After a circuit breaker has tripped, a spring must bring its handle back to OFF and keep it there. That spring is your part, 2,000,000 a year.

Positions are from the handle's axis at OFF; depths are from the breaker's mid-plane, all on one side.

- **Core:** bosses of 4.2 mm diameter, on handle and case, meet end to end around the axis.
- **Handle:** its drum, 6.1 radius, has a hollow of 4.8 radius that opens at depth 5.2. A 1.4 mm peg in it stands 2.9 behind and 3.35 above the axis.
- **Case:** a 2 mm post stands 7.2 behind and 3.65 below the axis, from depth 3 to the wall at 7.6.
- **Motion:** toward ON the peg turns 84°, first rearward and down.
- **Moment:** at least 4 N mm at OFF, against friction and 5 g shocks; at most 10 N mm at ON, since the finger also works the main springs.

It stays inside the closed case for life, with 40 °C around the breaker.

Handle and case offer a common core and a post each, so a wound torsion spring does the job without further parts. It is coiled from 0.4 mm spring steel wire and stress relieved.

- **Coil:** 5.5 turns of 4.9 mm mean diameter, as fitted at OFF and drawn. It must be wound with 5.25 turns of 5.13 mm and its legs 90° apart; wound as drawn, it would give no moment at OFF. The rate is 206,000 x 0.00126 / 89 = 2.9 N mm per radian.
- **Preload:** it is fitted 90° from its free shape, which gives 4.6 N mm at OFF. After another 84° it gives 8.9 N mm.
- **Stress:** 8.9 / 0.0063 = 1,400 MPa at ON, which hard-drawn spring wire this thin can carry.
- **Winding direction:** switching on tightens the coil. Its bore shrinks from 4.5 to about 4.3 mm and still clears the 4.2 mm bosses. The turns stand 0.1 mm apart, so they don't rub.
- **Legs:** the long one, 8.4 mm, passes between drum and case wall to the post. The short one, 3.6 mm, stays inside the drum's hollow and turns with the peg.

CAD program (CadQuery, mm):

```python
"""Handle spring, drawn as fitted at OFF, not in its free shape.

Z is the handle's axis, from depth 6.2 toward the mid-plane; -Y points to the rear and +X down.
"""

from math import cos, radians, sin
import cadquery as cq


def polar(radius, angle):
    return radius * cos(radians(angle)), radius * sin(radians(angle))


HANDLE_SPRING = (0.4, 2.45, 0.5, 5.5, 8.4, 3.6)


def wound(wire, radius, pitch, turns, first, last):
    """Wire wound right-handed about Z, from +X, with level legs."""
    path = cq.Wire.makeHelix(pitch, pitch * turns, radius)
    coil = (
        cq.Workplane("XZ")
        .moveTo(radius, 0)
        .circle(wire / 2)
        .sweep(path, isFrenet=True)
    )
    part = coil
    for end, length, way in zip(("<Z", ">Z"), (first, last), (-90, 360 * turns + 90)):
        leg = cq.Solid.extrudeLinear(
            coil.faces(end).val(), cq.Vector(*polar(length, way), 0)
        )
        part = part.union(cq.Workplane(obj=leg))
    return part


result = wound(*HANDLE_SPRING)
```
